At the back of a field rover's body a wall has to keep dust out and still let the battery and electronics pass for service. Its frame is 374 mm wide, from the floor at z 171.5 to the deck's bend at z 512.5 (x from the middle, to the right seen from behind; z from the ground; mm). M4 frame threads: x ±29, ±87, ±145, z 506; ±29, z 486; ±29, ±145, z 181.5; ±180, z 221, 271, 421, 471. The battery, 216 wide and 66 high, slides out from z 196.5; a board tray 242 wide passes above. Outside, the floor's upturned edge covers the wall up to z 194. A removable cover, 284 wide and from z 195 to 399, takes M4 screws at x ±135, z 215, 293, 371 and x ±45, z 392. Rubber gaiters for 42 mm holes sit at x ±132, z 467.6, a 22 mm stop button at (60, 420), an M16 charging socket at (-60, 420). Two are made yearly.

The service opening shapes this part. The board tray is the widest thing to pass, at 242 mm, so I open 256 mm and leave 7 mm on each side. The lower edge lies at z 195.5, 1 mm under the battery, which can then slide straight out. The top at z 385 leaves a band of sheet below the button and the socket. Corners are rounded to 6 mm.

The cover comes off often, and 1.5 mm of aluminium is too thin for lasting M4 threads. Its eight screws therefore get 5.4 mm holes for pressed-in clinch nuts.

Along the bottom the cover alone wouldn't keep dust out: it laps the sheet by only 0.5 mm there, against 14 mm on the other three sides, and no screw presses that edge down. The battery leaves no room for a higher edge, so I close the seam with adhesive tape 15 mm wide and 300 mm long. Centred on z 194.5, it grips the cover and the floor's upturned edge, which lie flush, by 7 mm each, and its ends are pressed down onto the sheet 8 mm past the cover's corners. Each time the cover goes on, both edges are wiped clean and get a fresh strip.

The rest is a flat sheet of 5052-H32, laser-cut in one go and painted. The frame stiffens its edges, so it needs no folds. Frame holes are 4.5 mm. The gaiters' holes are cut to 42 mm, the button's to 22.4 and the socket's to 16.4. The sheet ends at z 512, just short of the deck's bend.

The model, in CadQuery:

```python
"""Rear wall. With holes for the differential rods' gaiters and a service opening"""

import math
import cadquery as cq

CLEAR = {2.5: 2.9, 3: 3.4, 4: 4.5, 5: 5.5, 6: 6.6, 8: 9}


def both(*values):
    return [side * v for v in values for side in (-1, 1)]


HALF_WIDTH, FRONT, REAR, BELLY, DECK = 190, -275, 255, 170, 520
SKIN = 1.5
MID_Y, HALF_LENGTH = (FRONT + REAR) / 2, (REAR - FRONT) / 2
FRAME_X, FRAME_Y = HALF_WIDTH - 2 * SKIN, HALF_LENGTH - 2 * SKIN
FRAME_LOW = BELLY + SKIN
RAIL_H = 20
RAIL_Z = FRAME_LOW + RAIL_H / 2
DECK_BAND = 22
FLOOR_BAND = 24
DECK_NOSE_R = 6
END_ROW = [58 * (i - 2.5) for i in range(6)]
FLOOR_END_ROW = [END_ROW[i] for i in (0, 2, 3, 5)]
END_ROW_Z = 506
CORNER_Z = (BELLY + FLOOR_BAND + DECK - DECK_BAND) / 2
CORNER_END_HOLES = both(75, 125)
CORNER_END_X = 180
SERVICE_HALF, SERVICE_LOW, SERVICE_TOP, SERVICE_LAP = 128, 195.5, 385, 14  # opening in the rear wall for battery and boards; tape closes the seam under its cover
SERVICE_SCREWS = [*[(x, 215 + 78 * i) for x in both(SERVICE_HALF + SERVICE_LAP / 2) for i in range(3)], *[(x, SERVICE_TOP + SERVICE_LAP / 2) for x in both(45)]]
CLINCH_HOLE = 5.4  # for M4 clinch nuts
STOP_BUTTON_AT, CHARGE_AT = (60, 420), (-60, 420)
ROCKER_Z = 265
LEVER_X = 142
LEVER_LENGTH = 100
LEVER_LEAN = math.radians(22)
BAR_Y = 332
BAR_EAR_Z = 498
BALL_HALF = 10
ROD_X = LEVER_X - BALL_HALF
LEVER_TIP_Y = -LEVER_LENGTH * math.sin(LEVER_LEAN)
LEVER_TIP_Z = ROCKER_Z + LEVER_LENGTH * math.cos(LEVER_LEAN)
ROD_SLOPE = (BAR_EAR_Z - LEVER_TIP_Z) / (BAR_Y - LEVER_TIP_Y)
ROD_AT_WALL_Z, ROD_HOLE = LEVER_TIP_Z + ROD_SLOPE * (MID_Y + FRAME_Y - LEVER_TIP_Y), 42
BRACKET_SCREWS = [(x, 486) for x in END_ROW[2:4]]

END_FACE_SCREWS = [*[(x, END_ROW_Z) for x in END_ROW], *[(x, RAIL_Z) for x in FLOOR_END_ROW],
                   *[(x, CORNER_Z + z) for x in both(CORNER_END_X) for z in CORNER_END_HOLES]]

WALL_LOW, WALL_TOP = FRAME_LOW + 2, DECK - DECK_NOSE_R - SKIN - 0.5

service_opening = (
    cq.Workplane("XZ", origin=(0, 0, (SERVICE_LOW + SERVICE_TOP) / 2))
    .rect(2 * SERVICE_HALF, SERVICE_TOP - SERVICE_LOW)
    .extrude(SKIN)
    .edges("|Y")
    .fillet(6)
)

# outlines in (x, z), extruded toward -y
wall = (
    cq.Workplane("XZ")
    .moveTo(0, (WALL_LOW + WALL_TOP) / 2)
    .rect(2 * FRAME_X, WALL_TOP - WALL_LOW)
    .extrude(SKIN)
    .pushPoints(END_FACE_SCREWS + BRACKET_SCREWS)
    .circle(CLEAR[4] / 2)
    .cutBlind(SKIN)
    .pushPoints([(x, ROD_AT_WALL_Z) for x in both(ROD_X)])
    .circle(ROD_HOLE / 2)
    .cutBlind(SKIN)
    .pushPoints([STOP_BUTTON_AT])
    .circle(22.4 / 2)
    .cutBlind(SKIN)
    .pushPoints([CHARGE_AT])
    .circle(16.4 / 2)
    .cutBlind(SKIN)
    .cut(service_opening)
    .pushPoints(SERVICE_SCREWS)
    .circle(CLINCH_HOLE / 2)
    .cutBlind(SKIN)
)

result = wall
```
